The drop sides of a robot's cargo bed are welded frames, 225 mm high, of 20 mm square steel tube, and this is the short member at either end, joining bottom and top rail at the corners. An 8 mm spring bolt, mounted on its inner face 35 mm below the frame's top, must shoot through it into the bed's corner post. When the side is lowered, 1 kN may rest on the top rail, even right at one corner, and this member carries it to the bottom rail. It lives outdoors and is painted with its frame. We need 320 a year.

The worst case is the whole 1 kN at one corner. It bends the upright where it leaves the bottom rail: 1 kN × 195 mm = 195 N m. A 20 × 20 × 2 mm tube then sees about 270 MPa. That is within S355 but would exceed S235, so the steel grade matters here. Matching the rails' section keeps the frame flush.

Both ends are sawn at 45°, with the long side outward, and the full length is 225 mm. Mitres close the tube ends without caps, and they give a weld all round.

The bolt's hole is 9 mm and goes through both walls, 35 mm from the top. It leaves the 8 mm bolt 0.5 mm all round for weld distortion. It lies in the middle of the walls that bend edgewise, where the stress is least, so it hardly weakens the tube.

Rain gets in round the bolt, and the mitred tubes have no opening of their own below this hole. So the frame as drawn does not drain: water can stand about 180 mm deep and rust the tubes from inside, where there is no paint. A drain in this piece would have to sit in the bottom corner, where the load is greatest, so the rails' designer is asked for a 6 mm hole in the middle of the bottom rail's underside. The top rail is the same piece and must stay closed, so the hole is to be drilled in the welded frame, before painting. No frames should be made until their drawing shows it.

Sawing and one drilled hole complete the piece.

The part in CadQuery (millimetres):

```python
"""Frame upright."""

import cadquery as cq

FRAME_TUBE = 20
FRAME_WALL = 2
FRAME_SPAN = (11, 236)
BOLT_UP = 201
CLEAR = {3: 3.4, 4: 4.5, 5: 5.5, 6: 6.6, 8: 9, 10: 11, 12: 13.5, 20: 22}

FRAME_H = FRAME_SPAN[1] - FRAME_SPAN[0]


def rounded_bar(w, h, r, length):
    return cq.Workplane("XY").box(w, h, length).edges("|Z").fillet(r)


def make_mitred_tube(w, h, wall, length):
    """Along z about its middle; longest on its +x side."""
    stock = length + 2 * w
    tube = rounded_bar(w, h, 1.5 * wall, stock).cut(
        rounded_bar(w - 2 * wall, h - 2 * wall, 0.5 * wall, stock)
    )
    # 45 degree mitres through the ends of the +x side
    long_end = (length + w) / 2
    short_end = (length - 3 * w) / 2
    mitres = (
        cq.Workplane("XZ")
        .polyline([(w, -long_end), (w, long_end), (-w, short_end), (-w, -short_end)])
        .close()
        .extrude(h, both=True)
    )
    return tube.intersect(mitres)


def make_frame_upright():
    bolt_hole = (
        cq.Workplane("YZ", origin=(0, 0, BOLT_UP - sum(FRAME_SPAN) / 2))
        .circle(CLEAR[8] / 2)
        .extrude(FRAME_TUBE, both=True)
    )
    return make_mitred_tube(FRAME_TUBE, FRAME_TUBE, FRAME_WALL, FRAME_H).cut(bolt_hole)


result = make_frame_upright()
```
